The two largest joints of our welding robot arm are each closed by a plastic cover, and we need the seal between cover and housing. The housing's rim is a ring 94 mm outside and 86 inside. It isn't flat: seen from the side it follows one hollow arc, through heights of 73 mm at one edge, 84 at the middle and 110 at the other edge, and it is straight across that view. Three pillars hold the cover's edge 2.1 mm above the rim all round. The cover's lugs pass just inside the 86 mm bore, with 0.1 mm of play a side; their tips are bevelled by 0.8 mm, and none is within 50 degrees of the rim's highest point. Grinding dust and splashes must stay out, to IP54. Depot staff open the cover often and shouldn't have to hold a loose seal in place. 200 a year.

The rim curves in one direction only, so a flat ring can be bent onto it without stretching. That lets me cut the seal from sheet, with no mould. I choose closed-cell EPDM foam, self-adhesive on the housing's side, so it stays put when the cover comes off.

The gap is fixed at 2.1 mm by the pillars. Foam 3 mm thick is squeezed by 0.9 mm, or 30%, which leaves something in hand for an uneven cast rim.

The ring starts at the 86 mm bore and ends at 93.6 mm, 0.2 inside the housing's skin, so that its edge doesn't stand out. Seen along the joint's axis it is 3.8 mm wide. Laid flat it is an oval, about 102 by 94 mm, because the rim slants.

It isn't clear of all the lugs. The foam stands square to the rim, so towards the high edge it leans over the bore: by 1.8 mm at the highest point, where there are no lugs, and by 0.9 mm at the nearest ones. The two nearest lugs on each side push it back, by 0.8 mm at most. That is 21% of its 3.8 mm width, less than the 30% by which the cover squeezes it anyway, and the bevelled tips slip past it.

The model, in FreeCAD:

```python
"""Shoulder cap gasket."""

import math
import FreeCAD as App
import Part
from FreeCAD import Vector

GASKET_T = 3
GASKET_INSET = 0.2

# z runs from the output face to the cap; the branch points along x
d = 94  # housing
r = d / 2
length = 116  # over the cap
wall = 4
cap = (43, 32, 6)  # its depth opposite the branch, at the sides, and at the branch


def seam():
    """Centre (x, z) and radius of the hollow curve on which a cap meets its housing."""
    circle = Part.Circle(*[Vector(x, 0, length - depth) for x, depth in zip((-r, 0, r), cap)])
    return circle.Center.x, circle.Center.z, circle.Radius


def above_seam(lift=0):
    x, z, seam_r = seam()
    return Part.makeCylinder(seam_r - lift, 2 * d, Vector(x, -d, z), Vector(0, 1, 0))


def plug(radius, low, high, count=72):
    """What a round edge on the seam encloses, with its side square to the seam."""
    cx, cz, seam_r = seam()
    angles = [2 * math.pi * i / count for i in range(count + 1)]
    wires = []
    for level in (low, high):
        points = []
        for angle in angles[:-1]:
            x, y = radius * math.cos(angle), radius * math.sin(angle)
            drop = math.sqrt(seam_r ** 2 - (x - cx) ** 2)  # from the seam's centre to the edge
            points.append(Vector(cx + (x - cx) * (cz - level) / drop, y, level))
        curve = Part.BSplineCurve()
        curve.interpolate(Points=points, PeriodicFlag=True, Parameters=angles)
        wires.append(Part.Wire([curve.toShape()]))
    return Part.makeLoft(wires, True, True)


# levels clear of the gasket, below and above
low = length - cap[0] - GASKET_T
high = length

gasket = plug(r - GASKET_INSET, low, high).common(above_seam())
gasket = gasket.cut(above_seam(GASKET_T))
gasket = gasket.cut(plug(r - wall, low, high))

result = gasket
Part.show(result)
```
